Each mains phase needs a conductor from its cable terminal up to its rectifier module. Three phases in 2,000 drives make 6,000 a year. It carries 180 A, and 270 A for 60 s, at up to 500 V.

The datum is the terminal's M10 bolt, on the front face of a plastic block.
- The module's M6 terminal is 222 mm higher, and its face lies 42 mm further back.
- The block has a hole for a 4.2 mm tapping screw 24 mm above the bolt, to hold the conductor while no cable is connected. A cable lug covers up to 20 mm above the bolt.
- A filter board is attached from the front by M4 screws, 36 and 104 mm above the bolt. Nothing can be held behind.
- Barriers on the block leave at least 17.5 mm either side of the bolt.
- Another bare conductor begins 235.5 mm above the bolt. Keep 5.5 mm away.

Surrounding air may reach 65 °C, with shaking at 10 to 55 Hz.

Two terminals in line but 42 mm apart in depth are joined by a bar with one step. It is 25 × 4 mm copper, laser-cut, bent twice and tinned for clean joints.

The full section carries 270 / 100 = 2.7 A/mm² at overload. The narrowest place that all the current crosses is beside the 4.5 mm screw hole: 270 / (20.5 × 4) = 3.3 A/mm², acceptable for one minute. With 12.5 mm either side of the bolt, the bar also fits between the barriers.

At the cable end an 11 mm hole takes the M10 bolt, 12.5 mm from the end. The holding screw's hole is 24 mm higher, so its 8 mm head just clears the largest lug.

At the module the bar ends only 7.5 mm beyond the centre of its 6.6 mm hole. That leaves 6 mm to the next bare conductor.

Two M4 threads are cut straight into the 4 mm copper for the filter board, since no nut could be held behind the bar.

The model, in build123d:

```python
"""Mains bar. Y runs up the drive and Z toward its front: the terminal's bolt is at Y = 130 on the block's face, Z = 42, and the module's face is Z = 0."""

from functools import cache
from build123d import *

def grid(xs, ys):
    return [(x, y) for y in ys for x in xs]


def pair(half):
    return (-half, half)


def row(count, pitch, middle=0):
    return [middle + (k - (count - 1) / 2) * pitch for k in range(count)]


CLEAR = {2.2: 2.4, 2.5: 2.8, 2.9: 3.2, 3: 3.4, 4: 4.5, 4.2: 4.5, 5: 5.5, 6: 6.6, 8: 9, 10: 11}
WIDTH = 465
SINK_Z = 375
DIODE = (34, 94, 0, 80, 23)  # module 34
POLE_PITCH, POLE_Z = 43, 130
POLE_X = dict(zip(("R", "S", "T", "N", "P1", "P", "U", "V", "W"), row(9, POLE_PITCH)))
DIODE_AC_Z, DIODE_PLUS_Z, DIODE_MINUS_Z = row(3, DIODE[4], SINK_Z)  # terminals 1, 2, 3: mains, cathode, anode
BAR_W, BAR_T, BAR_END, BAR_TOE, BAR_RISE = 25, 4, 12.5, 7.5, 42  # bar end 25: hole 11, 12.5 from the end
BAR_CORNER = 3
RISER_Z = 328
POLE_SCREW_Y = 24
FILTER_AT = (POLE_X["S"], 200)
LEG_Y = 24.5
LEG_REACH = 9.5
FILTER_TAP_Z = row(2, 2 * (LEG_Y + LEG_REACH), FILTER_AT[1])


def pierce(plane, points, d):
    """In a part: holes through all that lies across the plane."""
    with BuildSketch(plane) as circles:
        with Locations(*points):
            Circle(d / 2)
    extrude(circles.sketch, amount=WIDTH, both=True, mode=Mode.SUBTRACT)


def across(along, start, end):
    """The plane of a section drawn along X or Y, from which it is extruded over start to end."""
    return Plane.XZ.offset(-end) if along == "X" else Plane.YZ.offset(start)


def borders(line, width):
    """The right and left edges of a band along a line of points."""
    points = [Vector(*p) for p in line]
    normals = [Vector(a.Y - b.Y, b.X - a.X).normalized() for a, b in zip(points, points[1:])]
    mitres = [normals[0], *((m + n) / (1 + m.dot(n)) for m, n in zip(normals, normals[1:])), normals[-1]]
    return [[p + m * half for p, m in zip(points, mitres)] for half in pair(width / 2)]


def bent(along, line, t, start, end):
    """In a part: sheet t thick along a middle line with square bends of inside radius t."""
    right, left = borders(line, t)
    plane = across(along, start, end)
    with BuildSketch(plane) as section:
        Polygon(*right, *left[::-1], align=None)
        for k in range(1, len(line) - 1):
            turns_left = (left[k] - left[k - 1]).cross(left[k + 1] - left[k]).Z > 0
            for corner, r in zip((left[k], right[k]), (t, 2 * t) if turns_left else (2 * t, t)):
                fillet(section.vertices().sort_by_distance(corner)[0], r)
    extrude(section.sketch, amount=end - start, dir=plane.z_dir)


def crank(foot, riser, head, rise, limits):
    """In a part: bar stock that lies on Z = 0 from foot, steps up at riser and runs on to head."""
    bent("Y", [(foot, BAR_T / 2), (riser, BAR_T / 2), (riser, rise + BAR_T / 2), (head, rise + BAR_T / 2)], BAR_T, *limits)


def round_ends(bar, *ends):
    """In a part: rounds the corners of a bar's first (0) or last (-1) end along an axis."""
    for axis, end in ends:
        fillet(bar.edges().filter_by(Axis.Z).group_by(axis)[end], BAR_CORNER)


def terminal_holes(x=0):
    """In a bar: the holes for its terminal's bolt and for the screw that holds it on the block."""
    pierce(Plane.XY, [(x, POLE_Z)], CLEAR[10])
    pierce(Plane.XY, [(x, POLE_Z + POLE_SCREW_Y)], CLEAR[4.2])


LOW_END = (Axis.Y, 0)
HIGH_END = (Axis.Y, -1)


@cache
def make_mains_bar():
    with BuildPart() as bar:
        crank(DIODE_AC_Z + BAR_TOE, RISER_Z, POLE_Z - BAR_END, BAR_RISE, pair(BAR_W / 2))
        round_ends(bar, LOW_END, HIGH_END)
        pierce(Plane.XY, [(0, DIODE_AC_Z)], CLEAR[6])
        pierce(Plane.XY, grid([0], FILTER_TAP_Z), 4)
        terminal_holes()
    return bar.part


result = make_mains_bar()
```
